A ball robot hangs on the end of a table tennis table. Hooks hold it from below; your part rests on the playing surface and carries the downward load, up to 262 N when somebody leans on the robot. Most of that comes near the part's rear edge.

Datum: the middle of the rear edge, at the part's underside. Behind y = 0 stands a steel plate, 2 mm thick and 97 mm wide, whose top edge is at z = 17. It has two 4.5 mm holes at x = ±30, z = 10.5. Below z = 0 comes a 2 mm rubber sheet, glued to your part, and then the table.

The part should spread the load well over the table top. Balls are played across that end, so keep it low and without corners toward the player. Indoors, 6,000 a year.

The load wants area, and the height is needed only at the steel plate. So the pad is a shallow tray, 100 mm wide and 95 mm long, with a round nose of 50 mm radius and no corner toward the player. Its footprint is about 8,400 mm², so 262 N spread evenly is 0.03 MPa. Most of it comes near the rear edge, though: on the rear 10 mm alone, 1,000 mm², it would be 0.26 MPa, which a wooden table top still bears easily.

The floor is 3 mm thick. The rear wall, also about 3 mm, rises the full 17 mm to match the plate and takes two M4 bolts. From 12 mm in front of the plate, rim and ribs fall to 6.5 mm toward the nose.

Five 3 mm ribs run from the rear wall to the nose and carry the load forward. They stand 20 mm apart with the bolts midway between them, which leaves 17 mm for an 8 mm screw head.

Glass-filled nylon is stiff enough in these walls. The tray opens upward and is drafted, so only the bolt holes need a slide in the mould.

The part in FreeCAD (millimetres):

```python
"""Table pad."""

import math

import FreeCAD as App
import Part
from FreeCAD import Vector

DRAFT = 0.6  # degrees, of the moulded walls
M4_HOLE = 4.5
CARRIER_TOP = 248
TABLE_Z = 229
PAD_W, PAD_L, PAD_T, PAD_RIM_H, PAD_RIBS, PAD_BOLT, LINER_T = 100, 95, 3, 6.5, (-40, -20, 0, 20, 40), (30, 10.5), 2
PAD_Z = TABLE_Z + LINER_T
PAD_H = CARRIER_TOP - PAD_Z


def pad_face(inset, left, right, z):
    """The pad's round-nosed outline from left to right; its back lies on y = 0."""
    r = PAD_W / 2 - inset

    def nose(x):
        return Vector(x, PAD_W / 2 - PAD_L - math.sqrt(max(r**2 - x**2, 0)), z)

    a, b = Vector(left, -inset, z), Vector(right, -inset, z)
    c, d = nose(right), nose(left)
    return Part.Wire([
        Part.LineSegment(a, b).toShape(),
        Part.LineSegment(b, c).toShape(),
        Part.Arc(c, nose((left + right) / 2), d).toShape(),
        Part.LineSegment(d, a).toShape(),
    ])


def drafted(inset, left, right, z, grow):
    """A block of height PAD_H on the outline, wider by grow per side at its top."""
    bottom = pad_face(inset, left, right, z)
    top = pad_face(inset - grow, left - grow, right + grow, z + PAD_H)
    return Part.makeLoft([bottom, top], True, True)


draft_w = PAD_H * math.tan(math.radians(DRAFT))
pad = drafted(0, -PAD_W / 2, PAD_W / 2, 0, -draft_w)

# rim and ribs fall toward the nose
side = [(1, 0), (1, PAD_H), (-12, PAD_H), (-0.7 * PAD_L, PAD_RIM_H), (-PAD_L - 1, PAD_RIM_H), (-PAD_L - 1, 0), (1, 0)]
profile = Part.Face(Part.makePolygon([Vector(-PAD_W, y, z) for y, z in side]))
pad = pad.common(profile.extrude(Vector(2 * PAD_W, 0, 0)))

inset = PAD_T + 0.3
lefts = [-PAD_W / 2 + inset] + [x + PAD_T / 2 for x in PAD_RIBS]
rights = [x - PAD_T / 2 for x in PAD_RIBS] + [PAD_W / 2 - inset]
pockets = [drafted(inset, left, right, PAD_T, draft_w) for left, right in zip(lefts, rights)]
pad = pad.cut(pockets)

bolts = [
    Part.makeCylinder(M4_HOLE / 2, PAD_T + 1, Vector(s * PAD_BOLT[0], 0, PAD_BOLT[1]), Vector(0, -1, 0))
    for s in (-1, 1)
]
pad = pad.cut(bolts)

result = pad
Part.show(result)
```
